Three upright copper busbars run in front of an earthed steel plate. Supports at intervals must hold them apart in a short circuit. Datum: the plate's face, y forwards, x from the middle bar.

- Bars 40 × 10 mm at x −60, 0 and 60, their backs at y = 63.
- M6 threads in the plate at x ±95. Long bolts come from the front through a separate insulating cap that lies across the bars at y = 73.
- Supports are at most 146 mm apart. A fault pushes the bars sideways with up to 8 kN per metre.
- Each bar has a 9 mm hole at the support's height. Bars must not drop when the cap is on and their end joints are undone.
- Creepage from a bar to earthed metal: at least 11 mm.
- Flame-retardant, for air up to 55 °C.
- 2,000 a year.

At 146 mm spacing a support takes about 8 × 0.146 = 1.2 kN. It must also insulate and stand heat, so I choose SMC, a glass-filled polyester, in a flame-retardant grade, pressed in a mould. Two thousand identical parts a year carry that tool.

It is a bridge 210 mm long and 14 mm thick, with three seats 40.4 mm wide and 10 mm deep. The bars lie flush, so the cap shuts on them. A tooth between two seats is 19.6 × 14 mm. With the force halfway up it bends at 1,200 × 5 / (14 × 19.6²/6), about 7 MPa.

A peg of 8.6 mm in each seat enters the bar's hole, and the bar hangs on it.

The mould parts at half thickness, with 1° of draft each way. Pockets 4 mm deep in both faces save material and keep the walls thin. They add nothing to the shortest creepage path, which runs along the front from an outer bar to the hole of an earthed bolt. An arch leaves two feet on the plate. The 6.6 mm bolt holes, 73 mm long, are drilled afterwards; 11.5 mm stays between hole and seat.

CAD program (FreeCAD, mm):

```python
"""Bar comb. y = 0 is the plate's face, but y runs backwards here: the bars' backs lie at y = -63."""

import math

import FreeCAD as App
import Part
from FreeCAD import Vector

UP = Vector(0, 0, 1)
BACK = Vector(0, 1, 0)
CLEAR = {3: 3.4, 4: 4.5, 5: 5.5, 6: 6.6, 8: 9, 12: 13.5}
PHASE_XS = (-60, 0, 60)
BAR_WIDE = 40
BAR_THICK = 10
BAR_FRONT = 95
GEAR_Y = 168
BAR_BACK = BAR_FRONT + BAR_THICK
COMB_LENGTH = 210
COMB_THICK = 14
COMB_HOLE = CLEAR[6]
COMB_BOLT_X = 95
COMB_ARCH, COMB_POCKET, COMB_POCKETS, COMB_POCKET_PITCH, COMB_POCKET_Y = (150, 60), (26, 22), 5, 31, 16.5
COMB_PEG = (8.6, 8)
SEAT_CORNER = 0.002  # all but sharp at the parting plane, the draft opens it into a cone


def spread(count, pitch, middle=0):
    return [middle + pitch * (k - (count - 1) / 2) for k in range(count)]


def outline(corners, z, inset=0):
    """Draws a right-angled outline through (x, y, radius) corners, counterclockwise, moved inwards by inset."""
    bends = []
    for k, (x, y, radius) in enumerate(corners):
        last, following = corners[k - 1], corners[(k + 1) % len(corners)]
        before = Vector(x - last[0], y - last[1], 0).normalize()
        after = Vector(following[0] - x, following[1] - y, 0).normalize()
        corner = Vector(x, y, z) + Vector(-before.y - after.y, before.x + after.x, 0) * inset
        if radius:
            turn = before.x * after.y - before.y * after.x  # 1 at outer corners, -1 at inner ones
            r = radius - turn * inset
            centre = corner + (after - before) * r
            middle = centre + (before - after) * (r / math.sqrt(2))
            bends.append([corner - before * r, middle, corner + after * r])
        else:
            bends.append([corner])
    edges = []
    for k, bend in enumerate(bends):
        if len(bend) == 3:
            edges.append(Part.Arc(*bend).toShape())
        edges.append(Part.LineSegment(bend[-1], bends[(k + 1) % len(bends)][0]).toShape())
    return Part.Wire(edges)


def drafted(corners, z0, z1, angle=1):
    """Lofts an outline from z0 to z1, narrowing by a mould's draft."""
    inset = abs(z1 - z0) * math.tan(math.radians(angle))
    return Part.makeLoft([outline(corners, z0), outline(corners, z1, inset)], True, True)


def window(wide, high, x, y, radius=0):
    return [
        (x - wide / 2, y - high / 2, radius),
        (x + wide / 2, y - high / 2, radius),
        (x + wide / 2, y + high / 2, radius),
        (x - wide / 2, y + high / 2, radius),
    ]


def comb_moulding():
    """A bridge with three seats, parted at half its thickness; the pockets in both faces save material and thin the walls."""
    seat = BAR_BACK - GEAR_Y
    front = seat - BAR_THICK
    end = COMB_LENGTH / 2
    notch = (BAR_WIDE + 0.4) / 2
    arch_x, arch_y = COMB_ARCH[0] / 2, -COMB_ARCH[1] / 2

    corners = [(-end, front, 2)]
    for x in PHASE_XS:
        corners += [
            (x - notch, front, 0),
            (x - notch, seat, SEAT_CORNER),
            (x + notch, seat, SEAT_CORNER),
            (x + notch, front, 0),
        ]
    corners += [(end, front, 2), (end, 0, 2)]
    corners += [(arch_x, 0, 0), (arch_x, arch_y, 10), (-arch_x, arch_y, 10), (-arch_x, 0, 0)]
    corners += [(-end, 0, 2)]
    half = drafted(corners, 0, COMB_THICK / 2)

    pockets = [
        drafted(window(*COMB_POCKET, x, seat + COMB_POCKET_Y, 4), COMB_THICK / 2, COMB_THICK / 2 - 4, 3)
        for x in spread(COMB_POCKETS, COMB_POCKET_PITCH)
    ]
    half = half.cut(pockets)
    comb = half.fuse(half.mirror(Vector(0, 0, 0), UP)).removeSplitter()

    pegs = [
        Part.makeCylinder(COMB_PEG[0] / 2, COMB_PEG[1] + 1, Vector(x, seat - COMB_PEG[1], 0), BACK)
        for x in PHASE_XS
    ]  # the bars hang on these when their end joints are undone
    return comb.multiFuse(pegs).removeSplitter()


bolt_holes = [
    Part.makeCylinder(COMB_HOLE / 2, GEAR_Y - BAR_FRONT + 2, Vector(x, BAR_FRONT - GEAR_Y - 1, 0), BACK)
    for x in (-COMB_BOLT_X, COMB_BOLT_X)
]

result = comb_moulding().cut(bolt_holes)
Part.show(result)
```
